This is the left end plate of a router's moving gantry, 120 a year. The datum is midway between two cross rods, on the plate's inner face.

- Two 16 mm rods, 60 mm above and below, held without play but removable with a hex key.
- A screw's bearing housing on the outer face: a 32 mm boss 10 mm ahead, and four M4 screws on a 47.14 mm square round it.
- Two slide blocks, 35 mm long, against the inner face. They run on a rod 191 mm below and are centred 132.5 mm ahead and 2.5 mm behind. Each takes M4 screws 17 mm below that rod, 55 mm above it, and 19 mm above it at 10 mm either side. Two 3 mm dowels locate it, diagonally, 10 mm off centre at the 17 and 55 mm levels.
- A 50 N side cut puts 25 N across the plate at the rods.
- The bench is 309 mm below.

The plate bends most easily sideways, so that sets its thickness. At its weakest level a 70 mm window leaves 57 mm of metal. In 12.7 mm plate, 25 N at 191 mm bends that by less than 0.1 mm; 6 mm plate would give over nine times as much.

It stands 300 mm high, 170 mm long at the foot to span both blocks, and tapers to 48 mm at the top, where only the upper rod is left. An arch parts the feet.

Each rod's bore opens into a 2 mm slit, and an M4 screw from the rear edge closes it. The lower slit runs out into a cut-away in that edge, which frees its jaw. On the outer face, M4 heads are sunk 5 mm. There are dowel holes for both diagonals, four at each block. There is none midway between a block's pair of screws at the 19 mm level, as no dowel goes there.

The blank is laser cut from 6061 plate. Bores, slits and edge threads are then milled, so that the rods stay parallel.

The part in FreeCAD (millimetres):

```python
"""Left cheek: x runs to the rear, y up, and the inner face lies on z = 0. make_cheek draws the right-hand plate, and the last line mirrors it."""

import FreeCAD as App
import Part
from FreeCAD import Vector

PLATE = 12.7  # 1/2 in plate
SLIT = 2
LEAD_IN = 0.4
PITCH = {2: 0.4, 3: 0.5, 4: 0.7, 5: 0.8, 6: 1.0, 8: 1.25}
CLEARANCE = {2: 2.4, 3: 3.4, 4: 4.5, 5: 5.5, 6: 6.6, 8: 9}
COUNTERBORE = {4: 8, 5: 8.5, 6: 11}
HEAD_DEPTH = 5  # counterbore of an M4 socket head
DOWEL_SLIP = 3.05
NEMA_HOLES = 47.14
ROD_D = 16
Y_ROD_Z = 118
BLOCK_BELOW = 25
BLOCK_CLAMP = -17
BLOCK_BOLT = 19
X_SCREW_Z = 309
X_SCREW_U = -10
X_ROD_H = 60
REAR_U, TOP_H, NOTCH_U, NOTCH_H, NOTCH_R, BEVEL = 20, 84, 10, 35, 5, 4
CHEEK_TOP_U, CHEEK_KNEE, CHEEK_FRONT, CHEEK_ARCH_H, CHEEK_JAW_H, CHEEK_ROUND = -28, (-128, -70), -150, -184, -86, 10
WINDOW_AT, WINDOW_D = (-65, -94), 70
SLIDE_L = 35
SLIDE_TOP = 63
SLIDE_PAIR = 10
SLIDE_NUT_CLAMP = 55
SLIDE_U = (CHEEK_FRONT + SLIDE_L / 2, REAR_U - SLIDE_L / 2)
Y_ROD_H = Y_ROD_Z - X_SCREW_Z
JAW_SCREW_H = X_ROD_H + 17.5  # the rod clamps' screws
BOSS_D = 32
INSIDE_R = 4
UP = Vector(0, 0, 1)
X_POS = Vector(1, 0, 0)
BOTH = (1, -1)


def square(side, z, about=(0, 0)):
    return [(about[0] + a * side / 2, about[1] + b * side / 2, z) for a in BOTH for b in BOTH]


def drill(at, out, *steps):
    """Cutters for like holes that enter one face at the points `at`; `out` points out of that face. steps: (diameter, depth)."""
    return [Part.makeCylinder(d / 2, depth, Vector(*p), out * -1) for p in at for d, depth in steps]


def bore(at, size):
    """Cutters for bores through the plate, with a lead-in at the outer face."""
    height = LEAD_IN + 0.1
    cones = [Part.makeCone(size / 2 - 0.1, size / 2 + LEAD_IN, height, Vector(x, y, z - height), UP) for x, y, z in at]
    return drill(at, UP, (size, PLATE)) + cones


def slit(*cuts, depth, z=0):
    """Saw cuts between pairs of points, along y."""
    return [Part.makeBox(SLIT, abs(b[1] - a[1]), depth, Vector(a[0] - SLIT / 2, min(a[1], b[1]), z)) for a, b in cuts]


SLIDE_CLAMPS_AT = [(0, SLIDE_NUT_CLAMP), (0, BLOCK_CLAMP)]  # along the rod, above it
SLIDE_SCREWS_AT = [(s * SLIDE_PAIR, BLOCK_BOLT) for s in BOTH]
CHEEK_DOWELS_AT = [(s * SLIDE_PAIR, y) for _, y in SLIDE_CLAMPS_AT for s in BOTH]


def on_blocks(places):
    return [(u + du, Y_ROD_H + dh, PLATE) for u in SLIDE_U for du, dh in places]


CHEEK_CLAMPS = drill(on_blocks(SLIDE_CLAMPS_AT), UP, (CLEARANCE[4], PLATE), (COUNTERBORE[4], HEAD_DEPTH))
CHEEK_SCREWS = drill(on_blocks(SLIDE_SCREWS_AT), UP, (CLEARANCE[4], PLATE), (COUNTERBORE[4], HEAD_DEPTH))
CHEEK_DOWELS = drill(on_blocks(CHEEK_DOWELS_AT), UP, (DOWEL_SLIP, PLATE))
CHEEK_TIES = drill(square(NEMA_HOLES, PLATE, (X_SCREW_U, 0)), UP, (4, PLATE))
CHEEK_BORES = bore([(0, s * X_ROD_H, PLATE) for s in BOTH], ROD_D) + bore([(X_SCREW_U, 0, PLATE)], BOSS_D)
JAW_SCREWS = drill([(REAR_U, s * JAW_SCREW_H, PLATE / 2) for s in BOTH], X_POS,
                   (4, 29.5), (CLEARANCE[4], REAR_U), (COUNTERBORE[4], 8), (4 - PITCH[4], 29.5 + 3 * PITCH[4]))
CHEEK_SLITS = [((0, X_ROD_H), (0, TOP_H)), ((0, -X_ROD_H), (0, CHEEK_JAW_H - INSIDE_R - 1))]


def notched_edge(middle):
    """The rear edge between the two rod clamps, upward; middle: its corners beside the screw."""
    upper = [*middle, (NOTCH_U, NOTCH_H - NOTCH_R), (NOTCH_U, NOTCH_H + NOTCH_R), (REAR_U - BEVEL, NOTCH_H + NOTCH_R), (REAR_U, NOTCH_H + NOTCH_R + BEVEL)]
    return [(u, -h) for u, h in upper[::-1]] + upper


def profile(points, rounds=()):
    """A face through points, the first of them sharp; rounds: (square corner, radius). The notches end in half circles."""
    radii = dict(rounds)
    corners = [Vector(u, h, 0) for u, h in points]
    edges = []
    last = corners[0]
    for i in range(1, len(corners) + 1):
        before, p, after = corners[i - 1], corners[i % len(corners)], corners[(i + 1) % len(corners)]
        radius = radii.get(points[i % len(points)], 0)
        back = (before - p).normalize() * radius
        ahead = (after - p).normalize() * radius
        start, end = p + back, p + ahead
        if before.x == NOTCH_U and p.x == NOTCH_U:
            edges.append(Part.Arc(last, Vector(NOTCH_U - NOTCH_R, (last.y + start.y) / 2, 0), start).toShape())
        else:
            edges.append(Part.LineSegment(last, start).toShape())
        if radius:
            edges.append(Part.Arc(start, p + (back + ahead) * (1 - 0.5 ** 0.5), end).toShape())
        last = end
    return Part.Face(Part.Wire(edges))


def cheek_outline():
    foot, shoulder, knee_u, neck_u = Y_ROD_H - BLOCK_BELOW, Y_ROD_H + SLIDE_TOP, CHEEK_KNEE[0], -SLIT / 2
    arch = [(CHEEK_FRONT + SLIDE_L, CHEEK_ARCH_H), (REAR_U - SLIDE_L, CHEEK_ARCH_H)]
    points = [(REAR_U, TOP_H), (CHEEK_TOP_U, TOP_H), CHEEK_KNEE, (knee_u, shoulder), (CHEEK_FRONT, shoulder), (CHEEK_FRONT, foot), (arch[0][0], foot), *arch,
              (arch[1][0], foot), (REAR_U, foot), (REAR_U, shoulder), (neck_u, shoulder), (neck_u, CHEEK_JAW_H), (REAR_U, CHEEK_JAW_H),
              *notched_edge([(REAR_U, NOTCH_H - NOTCH_R - BEVEL), (REAR_U - BEVEL, NOTCH_H - NOTCH_R)])]
    rounds = [(p, CHEEK_ROUND) for p in (*arch, (knee_u, shoulder), (neck_u, shoulder))] + [((neck_u, CHEEK_JAW_H), INSIDE_R)]
    return profile(points, rounds)


def make_cheek():
    cheek = cheek_outline().extrude(UP * PLATE)
    window = Part.makeCylinder(WINDOW_D / 2, PLATE, Vector(*WINDOW_AT, 0))
    for cutter in (window, *CHEEK_BORES, *CHEEK_CLAMPS, *CHEEK_SCREWS, *CHEEK_DOWELS, *CHEEK_TIES, *JAW_SCREWS, *slit(*CHEEK_SLITS, depth=PLATE)):
        cheek = cheek.cut(cutter)
    return cheek.removeSplitter()


result = make_cheek().mirror(Vector(0, 0, 0), UP)
Part.show(result)
```
